- Lid for the mains switch box on a log splitter's motor. It keeps rain off live parts, to IP54.
- Datum: the lid's seat, from the centre of the box.
- Box rim: 158 × 128 mm, corners rounded at 7 mm.
- Six collars, 7 mm in diameter, carry the lid at x = -72, 0 and 72, y = ±57.5. They take 3.9 mm tapping screws with heads 7.4 mm across and 3.2 mm high.
- Foam gasket on the rim and, in rings 12 mm across, round the collars, where it keeps out rain that comes through the screw holes: 3 mm thick, squeezed to 2 mm when the lid meets the collars.
- A capacitor inside stands 1 mm above the seat, and wires cross over it.
- Outdoors, next to a warm motor; knocks from logs.
- 30,000 a year.

Live parts call for a flame-retardant plastic, and the foam needs a flat rim. I choose PA6 V0 without glass fibre, since fibres make a wide, thin lid warp as it cools.

It is injection-moulded as a shallow dome, 12 mm high with 2.5 mm walls. The 9.5 mm inside clears the capacitor by 8.5 mm and leaves room for the wires. The long edges are bevelled at 45°.

Each screw sits in a well, with its head on a 3 mm floor just above the collar. The clamping force goes straight down and doesn't bend the dome. The wells' own walls are only 1.5 mm, so they don't leave thick spots that would sink or pull the rim out of flat.

Nylon swells in damp air, so the screw holes are 4.5 mm for 3.9 mm screws. The screws alone locate the lid.

CAD program (OpenSCAD, mm):

```openscad
// Box lid.

$fn = 96;

BOX_L = 158;
BOX_W = 128;
BOX_T = 2.5;
BOX_R = 7;
LID_H = 12;
LID_SCREWS = [for (x = [-72, 0, 72], y = [-57.5, 57.5]) [x, y]];
TAPER = 2;
eps = 0.01;

// A solid about Z from its [radius, z] corners.
module turned(profile) {
    rotate_extrude() polygon(profile);
}

// The lid's tapered block, drawn in by inset, with the screw pockets cut out.
// Its sides run on below z = 0 by below.
module body(inset, below = 0) {
    half = BOX_W / 2 - 1.4 * inset;
    top = LID_H - inset;
    r = BOX_R - inset;

    difference() {
        intersection() {
            hull()
                for (x = [-1, 1], y = [-1, 1])
                    translate([x * (BOX_L / 2 - BOX_R), y * (BOX_W / 2 - BOX_R), -below])
                        cylinder(
                            h = top + below,
                            r1 = r + below * tan(TAPER),
                            r2 = r - top * tan(TAPER)
                        );

            // 45 degree slopes along both long sides
            rotate([90, 0, 90])
                linear_extrude(2 * BOX_L, center = true)
                    polygon([
                        [-half - 4, -1],
                        [half + 4, -1],
                        [half + 2 - top, top + 1],
                        [-half - 2 + top, top + 1]
                    ]);
        }

        for (p = LID_SCREWS)
            translate(p)
                turned([
                    [0, 3 - 2 * inset],
                    [4.3 + 0.6 * inset, 3 - 2 * inset],
                    [4.8 + 0.6 * inset, LID_H],
                    [4.8 + 0.6 * inset, LID_H + eps],
                    [0, LID_H + eps]
                ]);
    }
}

module holes() {
    for (p = LID_SCREWS)
        translate([p[0], p[1], -eps])
            cylinder(h = LID_H + 2 * eps, r = 2.25); // with room for the nylon to swell
}

module lid() {
    difference() {
        body(0);
        body(BOX_T, below = eps);
        holes();
    }
}

lid();
```
